This piece joins the hip's yaw drive to the thigh below. Datum: the drive's output face, on its axis; x sideways, y back, z up.

Above: the drive's face, 62 across, with a 12 mm pilot 3 high, six M5 threads and three 5 mm dowels on a 36 mm circle, one dowel pointing back. A fixed collar surrounds the output, bore 95.4, outside 120, with its underside at z -1.5.

Below: the thigh's round head, 105.9 across. Six M5 screws come up from it at x ±41, y -16, 0 and 16, with a 5 mm dowel at y 32. The thigh's cover, 118 across, starts at z -29.5; the gap above it should be closed.

With the knee fully bent, the calf sweeps the space behind y 32, within x ±43, below z -16.

Loads: 4.5 kN along the axis, 127 N m of twist, and from the hip's other two drives 127 N m of bending fore and aft and as much sideways. 200 a year.

Three diameters must share the yaw axis, so the part is turned from 7075 and then drilled and pocketed on the mill.

The core is a plate 9 mm thick. That gives the M5 threads 1.8 diameters and sinks the heads of the screws into the drive. The thigh pushes up at x ±41, about 10 mm outside the drive's 62 mm face. Taking a strip 50 mm wide, 2,250 x 10 / 675 = 33 MPa. Sideways bending loads each strip with 127,000 / 82 = 1,550 N more, or 23 MPa. Fore and aft, the screws at y ±16 take 127,000 / 32 / 2 = 1,980 N each, 13 mm outside the face; on half a strip that is 1,980 x 13 / 338 = 76 MPa. Should all three peaks meet, they make 132 MPa, and 7075-T6 yields above 400.

The top is stepped. A hub 94.4 across passes inside the collar with 0.5 mm to spare, and the wider ledge runs 0.8 below it.

A recess of 106, 3 deep, centres the thigh's head. From there a 2 mm skirt, 118 across, runs down to z -29 and closes the gap to the cover. It is cut away behind, 90 mm wide and up to z -15, for the calf. Three openings lighten the plate.

The part in OpenSCAD (millimetres):

```openscad
// Thigh ring. On the yaw drive's output; the thigh's spigot is screwed up into it.
// Here z runs from the hip's centre: the drive's output face, the brief's datum, lies at z -154.

$fn = 96;
eps = 0.01;

LEAD = 0.4;  // lead-in chamfer

// the large drive
front = 65.5;
face = 67;
bolt = 5;
bolt_clearance = 5.5;  // ISO 273 medium
sunk_head = 2.24 * bolt;  // ISO 10642 head
bolt_circle_d = 36;
pilot = 12;
dowels = 3;
dowel_hole = 5.02;

YAW_REAR = -87;
COLLAR_LIP = 3;
COLLAR_BORE = 95.4;
COLLAR_Z = YAW_REAR - front - COLLAR_LIP;

THIGH_RING_D = 118;
THIGH_RING_TOP = YAW_REAR - face;
THIGH_RING_T = 9;
THIGH_RING_LOW = -183;
THIGH_SPIGOT = 106;
WING_SCREWS = [for (x = [-41, 41], y = [-16, 0, 16]) [x, y]];
WING_DOWEL = 32;

under = THIGH_RING_TOP - THIGH_RING_T;

module bolt_circle(d, count = 6, start = 0) {
    for (k = [0 : count - 1])
        rotate(start + 360 * k / count) translate([d / 2, 0, 0]) children();
}

// A through hole down from its mouth at z 0, with a 45 degree lead-in.
module drilled(d, depth, lead = 0) {
    translate([0, 0, -depth - eps]) cylinder(d = d, h = depth + 2 * eps);
    if (lead > 0)
        translate([0, 0, -lead])
            cylinder(r1 = d / 2, r2 = d / 2 + lead + eps, h = lead + eps);
}

module from_top() {
    translate([0, 0, THIGH_RING_TOP]) children();
}

module from_under() {
    translate([0, 0, under]) rotate([180, 0, 0]) children();
}

module thigh_ring_profile() {
    r = THIGH_RING_D / 2;
    spigot = THIGH_SPIGOT / 2;
    hub = COLLAR_BORE / 2 - 0.5;  // clear of the collar's lip
    ledge = COLLAR_Z - 0.8;
    polygon([
        [0, THIGH_RING_TOP],
        [hub, THIGH_RING_TOP],
        [hub, ledge],
        [r - 0.8, ledge],
        [r, ledge - 0.8],
        [r, THIGH_RING_LOW + LEAD],
        [r - LEAD, THIGH_RING_LOW],
        [r - 2, THIGH_RING_LOW],
        [r - 2, under - 3],
        [spigot + LEAD, under - 3],
        [spigot, under - 3 + LEAD],
        [spigot, under],
        [0, under]
    ]);
}

// The pattern of a link over the drive's output face: pilot, dowels and six countersunk screws.
module output_holes() {
    from_top() {
        drilled(pilot, THIGH_RING_T, LEAD);
        bolt_circle(bolt_circle_d, dowels, 90) drilled(dowel_hole, THIGH_RING_T, 0.3);
    }
    bolt_circle(bolt_circle_d)
        from_under() drilled(bolt_clearance, THIGH_RING_T, (sunk_head - bolt_clearance) / 2);
}

difference() {
    rotate_extrude($fn = 288) thigh_ring_profile();

    // clears the calf and its crank when the knee is fully bent
    translate([-45, 30, THIGH_RING_LOW - eps]) cube([90, 35, 14 + eps]);

    // lightening
    translate([0, 0, under - eps]) linear_extrude(THIGH_RING_T + 2 * eps) {
        hull() for (x = [-17, 17]) translate([x, -38]) circle(d = 19);
        for (x = [-19, 19]) translate([x, 35]) circle(d = 22);
    }

    output_holes();

    for (p = WING_SCREWS)
        translate(p) from_under() drilled(5, THIGH_RING_T);
    translate([0, WING_DOWEL, 0]) from_under() drilled(5, THIGH_RING_T, 0.3);
}
```
